- Job: belly plate of a six-legged walking robot. It holds the lower ends of the six vertical hip axes, and comes off whenever a leg or board is changed.
- Datum: midway between the two middle hips, x right as seen from the front, y rearward.
- Hips at (±57.2, ±127) and (±63.5, 0). At each, a flanged nylon bush enters from below, with a 5 mm shank 6.5 mm long. The plate must turn freely on it and have some end play.
- Sideways load at a hip: up to 15 N, outward.
- A spring clip for a 9 V battery stands on top, held by two M3 screws from above at (0, 116) and (0, 124).
- Loops of spare servo lead hang above it, 35 to 38 mm off the centreline between y = 13 and 112, and 40 mm off it between y = -110 and -92.
- The legs turn directly above the plate, from the level of the bush shanks' top ends upward.
- Low weight matters. Dry rooms, 300 a year.

The hips pull outward on both sides, so this plate works mainly as a tie, and 15 N is little for it. I rout it from 6 mm PVC sheet, which leaves 0.5 mm of end play on the 6.5 mm bushes. The bush holes are 5.2 mm, and all six are drilled in one set-up so that the hip pattern stays true.

Behind the middle hips the plate is 89 mm wide, which puts it under the loops of lead. Ahead of them it is 76 mm wide, and a tongue 64 mm wide runs forward to y = -178. The front legs' loops reach up to 4 mm past the edge of the 76 mm part. To lie under them too, it must become as wide as behind: BELLY_FRONT goes from 38 to 44.5, which adds about 11 g.

Four pockets, 4 mm deep from below, remove about 110 g and leave a 2 mm floor. Full thickness remains at the ears, along the rims, in ribs between the pockets and at the battery clip's screws. The clip's insert holes open on the underside, so its screws draw the inserts further in instead of pulling them out.

The part in build123d (millimetres):

```python
"""Lower deck."""

import math
from collections import namedtuple
from build123d import *

SHEET = 6
INSIDE_R = 3.5  # inside corners of the outline, and the outside ones of tongue and stern
LEAD_IN = 0.3  # chamfer at the mouth of pivot and insert holes
INSERT_HOLE = 4
SERVO_W = 20
LOWER_PIVOT = (50.1, -8.4)
LINK = 50.8
SHIN = 65
TAPE_GAP = 1.5
BUSH_HOLE = 5.2
DROP = 38  # the links slope down by this angle in the stance
HIP_END, HIP_MID, HIP_PITCH = 57.2, 63.5, 127
EAR, EAR_CHAMFER, EAR_R, GUSSET = 13.5, 7, 6, 12  # half width of an ear, which also reaches so far past its hip
BELLY_FRONT, BELLY_REAR, TONGUE, TONGUE_Y, TONGUE_CHAMFER, STERN, STERN_Y = 38, 44.5, 32, 178, 6.5, 38, 151
POCKET_DEPTH, POCKET_R = 4, 8
LOWER_POCKETS = [(52, -172, -138), (66, -132, -3), (78, 3, 112), (70, 128, 148)]
BLOCK_CELL_Y = 120
HOLDER_SCREWS = 8


def polar(start, length, angle):
    return start[0] + length * math.cos(math.radians(angle)), start[1] + length * math.sin(math.radians(angle))


LOWER_KNEE = polar(LOWER_PIVOT, LINK, -DROP)
PLATE_BACK = -SERVO_W / 2 - TAPE_GAP
LIFT_Z = SHIN - LOWER_KNEE[1]


class Leg(namedtuple("Leg", "name side hip y splay")):
    """One leg's place. Its splay is the angle by which the leg stands swung back from straight across. The deck uses only side, hip and y."""

    def way(self, u, v, w):
        x, y = polar(polar((0, 0), u, self.splay), v, self.splay + 90)
        return Vector(self.side * x, y, w)

    def spot(self, at, v):
        return Vector(self.side * self.hip, self.y, LIFT_Z) + self.way(at[0], v, at[1])

    def facing(self, at, v, angle=0, toward=-1):
        """For a piece whose z points to the front, or with toward=1 to the rear."""
        u, w = polar((0, 0), 1, angle)
        return Location(Plane(self.spot(at, v), self.way(u, 0, w), self.way(0, toward, 0)))

    def in_plate(self, at, back=PLATE_BACK):
        """For flat pieces of a leg, whose z points to the front on a right leg and to the rear on a left one."""
        return self.facing(at, back) if self.side > 0 else self.facing(at, back - SHEET, toward=1)

    def upright(self, w, u=0, v=0):
        return Location(Plane(self.spot((u, w), v), self.way(1, 0, 0), (0, 0, 1)))

    def on_deck(self, z):
        return Pos(self.side * self.hip, self.y, z)


LEGS = [
    Leg("front left", -1, HIP_END, -HIP_PITCH, -27),
    Leg("front right", 1, HIP_END, -HIP_PITCH, -25),
    Leg("middle left", -1, HIP_MID, 0, 0),
    Leg("middle right", 1, HIP_MID, 0, 2),
    Leg("rear left", -1, HIP_END, HIP_PITCH, 26),
    Leg("rear right", 1, HIP_END, HIP_PITCH, 32),
]
HIPS = [(leg.side * leg.hip, leg.y) for leg in LEGS]
UNDERSIDE = Plane(origin=(0, 0, 0), x_dir=(-1, 0, 0), z_dir=(0, 0, -1))
HOLDER_HOLES = [(i * HOLDER_SCREWS / 2, 0) for i in (-1, 1)]
LOWER_INSERTS = [(0, BLOCK_CELL_Y + x) for x, _ in HOLDER_HOLES]


def outline(corners):
    """A sketch through corners (x, y, radius)."""
    with BuildSketch() as sketch:
        with BuildLine():
            Polyline([corner[:2] for corner in corners], close=True)
        make_face()
        for x, y, radius in corners:
            if radius:
                fillet(sketch.vertices().sort_by_distance((x, y, 0))[0], radius)
    return sketch.sketch


def both_sides(half):
    return outline(half + [(-x, y, radius) for x, y, radius in reversed(half)])


def ear(hip, y):
    tip = hip + EAR
    return [(tip - EAR_CHAMFER, y - EAR, EAR_R), (tip, y - EAR + EAR_CHAMFER, EAR_R), (tip, y + EAR - EAR_CHAMFER, EAR_R), (tip - EAR_CHAMFER, y + EAR, EAR_R)]


def waist(half_width, front, rear):
    """The side of a deck between two ears, with a gusset at each."""
    front, rear = front + EAR, rear - EAR
    return [(half_width + GUSSET, front, INSIDE_R), (half_width, front + GUSSET, INSIDE_R), (half_width, rear - GUSSET, INSIDE_R), (half_width + GUSSET, rear, INSIDE_R)]


def end_tab(half_width, y):
    """From the back of the last ear to the end of the deck."""
    return [(half_width + y - HIP_PITCH - EAR, HIP_PITCH + EAR, INSIDE_R), (half_width, y, INSIDE_R)]


def pockets(sizes):
    with BuildSketch() as sketch:
        for width, start, end in sizes:
            with Locations((0, (start + end) / 2)):
                RectangleRounded(width, end - start, POCKET_R)
    return sketch.sketch


root = -HIP_PITCH - EAR
tongue = [(TONGUE - TONGUE_CHAMFER, -TONGUE_Y, INSIDE_R), (TONGUE, TONGUE_CHAMFER - TONGUE_Y, INSIDE_R), (TONGUE, root - GUSSET, INSIDE_R), (TONGUE + GUSSET, root, INSIDE_R)]
side = [*tongue, *ear(HIP_END, -HIP_PITCH), *waist(BELLY_FRONT, -HIP_PITCH, 0), *ear(HIP_MID, 0), *waist(BELLY_REAR, 0, HIP_PITCH), *ear(HIP_END, HIP_PITCH), *end_tab(STERN, STERN_Y)]
with BuildPart() as deck:
    extrude(both_sides(side), SHEET, dir=(0, 0, 1))
    extrude(pockets(LOWER_POCKETS), POCKET_DEPTH, mode=Mode.SUBTRACT)
    for diameter, places in ((BUSH_HOLE, HIPS), (INSERT_HOLE, LOWER_INSERTS)):  # for the hip bushes and the logic battery's clip
        with Locations(UNDERSIDE), Locations(*places):
            CounterSinkHole(diameter / 2, diameter / 2 + LEAD_IN, counter_sink_angle=90)

result = deck.part
```
